- Purpose: gives tray brackets their threads inside a hollow leg, at any of seven heights.
- Leg: 870 mm long, leaning 5.5 degrees to the rear, inner wall 2 mm thick with 8 mm holes. Behind it a channel, 32.15 wide and 8.3 deep, is open at the lower end until the leg's foot closes it.
- Datum: lower end of the channel, on its centreline.
- Screws: M5 x 16, through a 3 mm bracket and the wall. Levels at 122 mm, then every 102.5 mm.
- Each level has rows 11 mm above and below it. In a row the two screws stand 9.8 mm either side of the centreline, the rear one 0.94 mm further up the leg than the row, the other as much lower, so that the pair lies level.
- Each screw is tightened to 4 N m, about 4 kN.
- Trays get moved over the years, so threads are reused.
- 6,000 a year.

Twenty-eight loose nuts in a closed leg would be hopeless to place, so one bar holds all the threads. It is sawn from 6061-T6 flat bar, 31.75 x 7.94 mm, a stock size that slides in the channel with 0.4 mm of play and needs no machining on its faces.

The bar is 770 mm long and stands on the foot that closes the leg. Its own lower end therefore sets the height of every thread, with no fixing and no gauge. The top row still has about 19 mm of metal above it.

Holes are drilled and tapped M5 right through, in a jig that carries the slight tilt of the rows. A screw passes the full 7.9 mm of thread. Its 4 kN over a cylinder of 5 x 7.9 mm is about 32 MPa in shear, low enough for repeated use in this alloy. Turned back to front, the bar would tilt the rows the wrong way, so the higher column must go to the rear.

The model, in CadQuery:

```python
"""Nut strip. Its higher column of holes goes to the rear in both legs."""

from math import cos, radians, sin
import cadquery as cq

SIDES = (1, -1)  # the rear column, then the front one
LEAN = 5.5
STRIP_W = 31.75
STRIP_T = 7.938
STRIP_L = 770
LEVELS = 7
LEVEL_PITCH = 102.5
LEVEL_FIRST = 122
LEVEL_HOLES, COLUMN_PITCH = 22, LEVEL_PITCH * sin(radians(LEAN))  # between a level's rows of holes, and from the centreline to each column


def level_along(level):
    return LEVEL_FIRST + level * LEVEL_PITCH


def level_rows(levels):
    return [level_along(k) + s * LEVEL_HOLES / 2 for k in levels for s in (-1, 1)]


def level_holes(levels, skew=0):
    """(across, along) the leg of these levels' four holes. The screws stand in level rows, so their skew is the lean; the leg's holes have none, and suit both sides."""
    return [(s * COLUMN_PITCH * cos(radians(skew)), along + s * COLUMN_PITCH * sin(radians(skew))) for along in level_rows(levels) for s in SIDES]


strip = (
    cq.Workplane("XY")
    .box(STRIP_T, STRIP_W, STRIP_L, centered=(True, True, False))
    .copyWorkplane(cq.Workplane("YZ", origin=(STRIP_T / 2, 0, 0)))
    .pushPoints(level_holes(range(LEVELS), LEAN))
    .hole(2 * 2.5)
)

result = strip
```
